- Housing of a servo latch at the tip of a drone's gripper arm. Its finger swings through a slot in the arm to hold a parcel.
- Datum: x out from the arm's face, y up from the finger's pivot, z along the pivot from the finger's mid-plane.
- Finger: 7.94 mm thick, on a 5 mm pin at x = 9 mm.
- Servo: axis at x = 14, y = 47 mm. Case 40.4 x 20 mm, its middle 10.1 mm below the axis; ear holes 49.5 x 10 mm apart.
- Crank: 12 mm, pointing down when closed; its screw goes in after the link, along z. A 4 mm shoulder screw extends the servo's shaft and wants a bearing.
- Link: rests on a 3 mm pin at x = 10, y = 22.6 mm when closed.
- Loads: 171 N in the link, 216 N on the pivot.
- 40 a year; salt air.

Pivot, servo axis and stop pin must keep their places to each other, or the latch won't close on its stop. So one 6061 block holds all three, milled from bar and tumbled.

It is a channel, open toward the arm, with 7 mm walls 16.7 mm apart for finger, link and crank. One wall has the servo's window, 21 x 41.4 mm, and four M4 threads. The far wall has a 4.03 mm bearing for the shoulder screw, so the crank is held on both sides, an 8 mm access hole over the crank's screw, and the stop pin's 2.98 mm seat. The pivot pin presses into both walls at 4.98 mm; as the link works beside the finger, the two walls share the 216 N almost equally, at about 3 MPa of bearing pressure.

A 2 mm bridge joins the walls outside the crank; below it the channel is open for the finger's tail. Four M3 threads fix the body. A foot with two more widens the base below the servo; at 3.8 mm thick it just passes under the servo's ear.

The model, in build123d:

```python
"""Latch body. x and z are the brief's, but y counts from the floor, 141 mm below the finger's pivot."""

import math
from functools import cache
from build123d import *

def sin(angle):
    return math.sin(math.radians(angle))


def cos(angle):
    return math.cos(math.radians(angle))


def polar(radius, angle, across=0):
    return radius * cos(angle) - across * sin(angle), radius * sin(angle) + across * cos(angle)


def four(x, y):
    return [(x, y), (-x, y), (-x, -y), (x, -y)]


DOWEL, DOWEL_SEAT = 3, 2.98  # ISO 2338 pins
LATCH_DEPTH, LATCH_FROM, LATCH_TO, LATCH_WALL, LATCH_IN = 33, 116, 214, 7, (-4.2, 12.5)
LATCH_BRIDGE, LATCH_BRIDGE_FROM, LATCH_HEAD, LATCH_ROOF, LATCH_CORNER = 2, 165, 207, 6.5, 2
LATCH_SCREW_Y, LATCH_SCREW_OUT = (122, 209.5), 4.1  # heights, and how far outside the channel
LATCH_SCREWS = [(y, z) for y in LATCH_SCREW_Y for z in (LATCH_IN[0] - LATCH_SCREW_OUT, LATCH_IN[1] + LATCH_SCREW_OUT)]
LATCH_THREAD, LATCH_DRILLED, LATCH_ACCESS = 8, 9, 8
FOOT_T, FOOT_OUT, FOOT_WAIST, FOOT_TO, FOOT_LUG = 3.8, 11, 8, 151, 4.5  # the foot with its two lugs, below the servo
FOOT_SCREWS = [(y, LATCH_IN[0] - LATCH_WALL - FOOT_OUT + FOOT_LUG) for y in (LATCH_FROM + FOOT_LUG, FOOT_TO - FOOT_LUG)]
PIVOT = (9, 141)
PIVOT_SEAT = 4.98
FINGER_TAIL = 14
FINGER_SWING = 95
SERVO_AT = (14, 188)
CRANK = 12
LINK_W = 7.4
LINK_PIN = 4
LINK_PLAY = 0.03
STOP_ALONG = 12
SERVO_L = 40.4
SERVO_W = 20
SERVO_AXIS = 10.1
SERVO_HOLES = (49.5, 10)
SERVO_MID = SERVO_AXIS - SERVO_L / 2
SERVO_WINDOW, SERVO_WINDOW_R = (SERVO_W + 1, SERVO_L + 1), 1.75
SERVO_SCREWS = [(SERVO_AT[0] + x, SERVO_AT[1] + SERVO_MID + y) for x, y in four(SERVO_HOLES[1] / 2, SERVO_HOLES[0] / 2)]
CRANK_PIN = Vector(SERVO_AT[0], SERVO_AT[1] - CRANK)
TAIL_PIN = Vector(*PIVOT) + Vector(*polar(FINGER_TAIL, -FINGER_SWING / 2))
LINK_WAY = (TAIL_PIN - CRANK_PIN).normalized()
STOP_PIN = CRANK_PIN + LINK_WAY * STOP_ALONG + Vector(LINK_WAY.Y, -LINK_WAY.X) * (LINK_W + DOWEL) / 2


def latch_base():
    """What the latch body stands on, seen from the arm: x up from the floor, y along its pins."""
    low, high = LATCH_IN[0] - LATCH_WALL, LATCH_IN[1] + LATCH_WALL
    lug, waist, step = low - FOOT_OUT, low - FOOT_WAIST, 2 * FOOT_LUG
    with BuildSketch() as base:
        Polygon((LATCH_FROM, lug), (LATCH_FROM + step, lug), (LATCH_FROM + step + 4, waist), (FOOT_TO - step - 4, waist), (FOOT_TO - step, lug), (FOOT_TO, lug), (FOOT_TO, low),
                (LATCH_TO, low), (LATCH_TO, high), (LATCH_FROM, high), align=None)
        fillet([v for v in base.vertices() if v.Y < low + 1 and v.X < LATCH_TO and v.Y > lug + 1], LATCH_ROOF)
        fillet(base.vertices().group_by(Axis.Y)[0], FOOT_LUG - 0.5)
        fillet(base.vertices().group_by(Axis.Y)[-1], LATCH_CORNER)
    return base.sketch


@cache
def make_latch_body():
    low, high = LATCH_IN[0] - LATCH_WALL, LATCH_IN[1] + LATCH_WALL
    with BuildPart() as body:
        with BuildSketch(Plane.XY.offset(low)):
            with Locations((0, LATCH_FROM)):
                Rectangle(LATCH_DEPTH, LATCH_TO - LATCH_FROM, align=(Align.MIN, Align.MIN))
        extrude(amount=high - low)
        fillet(body.edges().filter_by(Axis.X).group_by(Axis.Z)[-1], LATCH_CORNER)
        with BuildSketch(Plane.YZ):
            add(latch_base())
        extrude(amount=FOOT_T)
        with BuildSketch(Plane.YZ):
            with Locations((LATCH_FROM, sum(LATCH_IN) / 2)):
                RectangleRounded(2 * (LATCH_HEAD - LATCH_FROM), LATCH_IN[1] - LATCH_IN[0], LATCH_ROOF)
        extrude(amount=LATCH_DEPTH - LATCH_BRIDGE, mode=Mode.SUBTRACT)
        with BuildSketch(Plane.YZ):
            with Locations((LATCH_FROM, sum(LATCH_IN) / 2)):
                RectangleRounded(2 * (LATCH_BRIDGE_FROM - LATCH_FROM), LATCH_IN[1] - LATCH_IN[0], LATCH_ROOF)
        extrude(amount=LATCH_DEPTH, mode=Mode.SUBTRACT)
        with BuildSketch(Plane.XY.offset(low)):
            with Locations((SERVO_AT[0], SERVO_AT[1] + SERVO_MID)):
                RectangleRounded(*SERVO_WINDOW, SERVO_WINDOW_R)
            with Locations(SERVO_SCREWS):
                Circle(2)  # M4
        extrude(amount=LATCH_WALL + 3, mode=Mode.SUBTRACT)
        with BuildSketch():
            with Locations(CRANK_PIN):
                Circle(LATCH_ACCESS / 2)
            with Locations(STOP_PIN):
                Circle(DOWEL_SEAT / 2)
            with Locations(SERVO_AT):
                Circle((LINK_PIN + LINK_PLAY) / 2)  # bears the shoulder screw on the servo's shaft
        extrude(amount=high, mode=Mode.SUBTRACT)
        with Locations(PIVOT):
            Hole(PIVOT_SEAT / 2)
        for d, depth in ((3, LATCH_THREAD), (2.5, LATCH_DRILLED)):  # M3
            with BuildSketch(Plane.YZ):
                with Locations(LATCH_SCREWS):
                    Circle(d / 2)
            extrude(amount=depth, mode=Mode.SUBTRACT)
        with BuildSketch(Plane.YZ):
            with Locations(FOOT_SCREWS):
                Circle(1.5)  # M3
        extrude(amount=FOOT_T, mode=Mode.SUBTRACT)
    return body.part


result = make_latch_body()
```
